Removable upper side cover of a test station. Technicians take it off to reach drives and lock cylinders. One on each side, 40 a year.

- Datum: y from the cover's middle, depth inward from the outer skin, z from the floor.
- Neighbouring covers end at y ±598, and at z 475 below. The deck sheet begins at depth 51, with its top at z 1,060. Seams are 2 mm.
- A top rail at z 1,058 has 5.5 mm holes at y ±450, depth 41.
- A middle rail, 40 mm high and centred at z 460, has its face at depth 30, with M5 threads at y −450, 0 and 450. The lower cover hides it, and comes off first.
- Posts at both ends have their outer faces at depth 30.
- No screws may show. The cover must be earthed through its fixings.
- Load: its own weight and people leaning on it.

The cover has to come off, yet show no screws, so it hangs from above and is screwed where the lower cover hides it.

A 49 mm flange lies on the top rail, and two M5 studs pressed into it drop into the rail's holes. The panel then hangs by itself while the screws go in. Below, the sheet turns inward and then down, forming a lip on the middle rail with three 10 mm holes, for M5 screws with 18 mm steel washers. Paint is kept off under the washers, so the screws also earth the panel.

These three holes are wide because the studs hang the panel from another rail of a welded frame, whose rails may lie 2.5 mm off. Holes of 5.5 mm would leave the screws only 0.25 mm each way, and some panels would then hang with screws that cannot be driven, and without their earth. At 10 mm they leave 2.5 mm each way, and the washers still cover them when a screw sits that far off.

Taking 2 mm off at each seam leaves a face of 1,192 × 583 mm. Upright flanges 30 mm deep stiffen its ends and bear on the posts, so it cannot be pushed in there.

The holes are even about the middle, so the same panel, turned half round, fits the other side.

Laser-cut and folded 2 mm DC01 needs no dies of its own. The panel weighs about 13 kg, which one person can lift.

CAD program (OpenSCAD, mm):

```openscad
// Side panel.

$fn = 96;
eps = 0.01;

T = 2;  // sheet, and its inside bend radius
PIN_D = 5;
COVER_FLOAT = 2.5;  // each way, for the scatter of the welded frame
SCREW_HOLE_D = 5 + 2 * COVER_FLOAT;  // M5, under 18 mm washers on bare metal

SEAM = 2;
DECK_Z = 1060;
WAIST_SEAM_Z = 476;
RIGHT_X = 620;
WING_SEAM_Y = -459;
BAY_SEAM_Y = 735;
SIDE_MID_Y = (WING_SEAM_Y + BAY_SEAM_Y) / 2;
WRAP = 50;
TUBE = 40;
PANEL_DEPTH = 30;
MID_RAIL_Z = 460;
POST_X = RIGHT_X - PANEL_DEPTH - TUBE / 2;

ys = [WING_SEAM_Y + SEAM / 2, BAY_SEAM_Y - SEAM / 2];
low = WAIST_SEAM_Z + SEAM / 2;
lip = RIGHT_X - PANEL_DEPTH + T;

// A span drawn in at both ends, as a rule to what stays flat between two bends.
function inset(span, by = 2 * T) = [span[0] + by, span[1] - by];

function unit(v) = v / norm(v);
function left(v) = [-v[1], v[0]];
function xy(p) = [p[0], p[1]];

// The points of an outline with square corners (u, v, radius).
function rounded(points) = [
    for (i = [0 : len(points) - 1])
        let (
            n = len(points),
            here = xy(points[i]),
            r = points[i][2],
            a = unit(xy(points[(i + n - 1) % n]) - here),
            b = unit(xy(points[(i + 1) % n]) - here),
            steps = r > 0 ? $fn / 4 : 0
        )
        for (k = [0 : steps])
            r > 0
                ? here + r * (a + b) - r * (b * cos(90 * k / steps) + a * sin(90 * k / steps))
                : here
];

// Profile of bent sheet. The metal lies left of the path; bends are square, with radius T inside.
module fold(path) {
    last = len(path) - 1;
    ways = [for (i = [0 : last - 1]) unit(path[i + 1] - path[i])];
    // -1 for a right turn, 1 for a left turn, 0 at the ends
    turns = [for (i = [0 : last])
        i == 0 || i == last ? 0 : sign(left(ways[i - 1]) * ways[i])];
    near = [for (i = [0 : last])
        [path[i][0], path[i][1], turns[i] == 0 ? 0 : turns[i] > 0 ? 2 * T : T]];
    far = [for (i = [last : -1 : 0])
        let (
            a = ways[max(i - 1, 0)],
            b = ways[min(i, last - 1)],
            p = path[i] + left(a + b) * T / (1 + a * b)
        )
        [p[0], p[1], turns[i] == 0 ? 0 : turns[i] > 0 ? T : 2 * T]];
    polygon(rounded(concat(near, far)));
}

// The face, with upright flanges that bear on the posts.
module side_sheet(ys, zs) {
    span = inset(zs);
    translate([0, 0, span[0]])
        linear_extrude(span[1] - span[0])
            fold([
                [RIGHT_X - PANEL_DEPTH, ys[0]],
                [RIGHT_X, ys[0]],
                [RIGHT_X, ys[1]],
                [RIGHT_X - PANEL_DEPTH, ys[1]]
            ]);
}

// The face again, with the lip below and the wrap over the top rail.
module lip_and_wrap() {
    span = inset(ys);
    translate([0, span[1], 0])
        rotate([90, 0, 0])
            linear_extrude(span[1] - span[0])
                fold([
                    [lip, MID_RAIL_Z - 12],
                    [lip, low],
                    [RIGHT_X, low],
                    [RIGHT_X, DECK_Z],
                    [RIGHT_X - WRAP + 1, DECK_Z]
                ]);
}

module side_screw_holes() {
    for (y = [-450, 0, 450])
        translate([POST_X + 22 - T - eps, SIDE_MID_Y + y, MID_RAIL_Z])
            rotate([0, 90, 0])
                cylinder(d = SCREW_HOLE_D, h = T + 2 * eps);
}

// The panel hangs on these
module panel_pin_holes() {
    for (y = [-450, 450])
        translate([POST_X + 9, SIDE_MID_Y + y, DECK_Z - T - eps])
            cylinder(d = PIN_D, h = T + 2 * eps);
}

module side_panel() {
    // The part's origin lies on the outer skin, at the cover's middle and 476 above the floor; x points outward.
    translate([-RIGHT_X, -SIDE_MID_Y, -WAIST_SEAM_Z])
        difference() {
            union() {
                side_sheet(ys, [low, DECK_Z]);
                lip_and_wrap();
            }
            side_screw_holes();
            panel_pin_holes();
        }
}

side_panel();
```
